- Closes the outer side of a rover's belt drive and steadies its shafts.
- Datum: the motor's axis, on the motor's mounting plane; y up, z outward.
- Two blocks end at z = 46 and set this part's place. M4 bolts come through them at (±45, -86.5) and (±43, -61.5), and another at (0, -72.5).
- Two idlers turn on M4 bolts at (±25.9, -28.5). Their outer bearings' inner rings, 6.9 across, end at z = 44 and must be clamped while their outer rings turn freely.
- A short axle for the motor pulley's bearing sits on the datum axis. It has a collar 12 across and 4 thick and an M4 stud, and must be free to move 0.5 any way before it is tightened.
- The belt pulls that axle down with at most 170 N.
- Open to mud; no contact with the hot motor.
- 8 a year.

Three things meet this plate at different depths: blocks at 46, idler bearings at 44, and an axle that must find its own centre.

The plate's inner face lies on the blocks. At each idler a cone 2 high reaches down to the bearing. Its end is 7 across, only 0.05 a side more than the inner ring, so it clamps that ring and stays clear of the outer one.

For the short axle there is a recess 13 across and 4 deep, with a 5 mm hole for the M4 stud. That gives 0.5 float all round, and once its nut is tight the clamped collar holds it against the belt.

PETG is enough away from the motor's heat. The plate is 10 thick, 108 wide and 133 high, with a round top. It is printed on its outer face, so that cones and recess face up and need no supports. The bolt holes widen on the hidden inner face, because seven long bolts must find them together.

CAD program (build123d, mm):

```python
"""Outer plate. The origin lies 96.5 below the motor's axis and 2 outward of its mounting plane, so the brief's z = 46 is 44 here."""

import math
from build123d import *

CLEAR_4 = 4.5
HEAD_W = 108
HEAD_H = 133
HEAD_CORNER = 12
PLATE_T, PLATE_EDGE = 10, 3
INNER_FACE, OUTER_FACE = -12, 54
GAP_START, GAP_END = INNER_FACE + PLATE_T, OUTER_FACE - PLATE_T
MOTOR_Y, IDLER_Y, CENTRE_BOLT = 96.5, 68, 24
SIDE_BOLTS = [(45, 10), (43, 35)]
MOTOR_H = 24
STUB_COLLAR = 12
STUB_COLLAR_L = 4
STUB_FLOAT = 0.5
PULLEY_START = GAP_START + MOTOR_H
IDLER_D, IDLER_L, IDLER_START = 24, 18, PULLEY_START + 2
IDLER_SPACER_D = 6.8
PITCH = 5
WHEEL_TEETH = 152
MOTOR_TEETH = 16
BELT_BACK = 1.17
WHEEL_PITCH_R, MOTOR_PITCH_R = (n * PITCH / math.tau for n in (WHEEL_TEETH, MOTOR_TEETH))
IDLER_PITCH_R = IDLER_D / 2 + BELT_BACK
IDLER_X = MOTOR_PITCH_R + IDLER_PITCH_R  # the belt rises straight to the motor pulley
UP = (Align.CENTER, Align.CENTER, Align.MIN)
DOWN = (Align.CENTER, Align.CENTER, Align.MAX)


def countersunk(head, hole, depth):
    """A countersunk hole, from z = 0 down."""
    with BuildPart() as room:
        Cylinder(hole / 2, depth, align=DOWN)
        Cone(hole / 2, head / 2, (head - hole) / 2, align=DOWN)
    return room.part


def plate_outline():
    with BuildSketch() as outline:
        Rectangle(HEAD_W, HEAD_H - HEAD_W / 2, align=(Align.CENTER, Align.MIN))
        fillet(outline.vertices().group_by(Axis.Y)[0], HEAD_CORNER)
        with Locations((0, HEAD_H - HEAD_W / 2)):
            Circle(HEAD_W / 2)
    return outline.sketch


BLOCK_HOLES, IDLER_BOLTS = ([(s * x, y) for x, y in places for s in (-1, 1)] for places in (SIDE_BOLTS, [(IDLER_X, IDLER_Y)]))
FLIP = Rot(X=180)

bearing_end = IDLER_START + IDLER_L
with BuildPart() as plate:
    with BuildSketch(Plane.XY.offset(GAP_END)):
        add(plate_outline())
    extrude(amount=PLATE_T)
    fillet(plate.edges().group_by(Axis.Z)[0], PLATE_EDGE)
    chamfer(plate.edges().group_by(Axis.Z)[-1], PLATE_EDGE / 2)
    with Locations(*[Pos(x, y, bearing_end) for x, y in IDLER_BOLTS]):  # press on the idlers' inner rings
        Cone(IDLER_SPACER_D / 2 + 0.1, IDLER_SPACER_D / 2 + 2, GAP_END - bearing_end, align=UP)
        with Locations(FLIP):
            add(countersunk(CLEAR_4 + 0.8, CLEAR_4, OUTER_FACE - bearing_end), mode=Mode.SUBTRACT)
    with Locations(*[Pos(x, y, GAP_END) * FLIP for x, y in BLOCK_HOLES + [(0, CENTRE_BOLT)]]):  # lead-ins on the hidden face
        add(countersunk(CLEAR_4 + 2, CLEAR_4, PLATE_T), mode=Mode.SUBTRACT)
    with Locations(Pos(0, MOTOR_Y, GAP_END) * FLIP):  # for the stub axle
        CounterBoreHole(2 + STUB_FLOAT, STUB_COLLAR / 2 + STUB_FLOAT, STUB_COLLAR_L)

result = plate.part
```
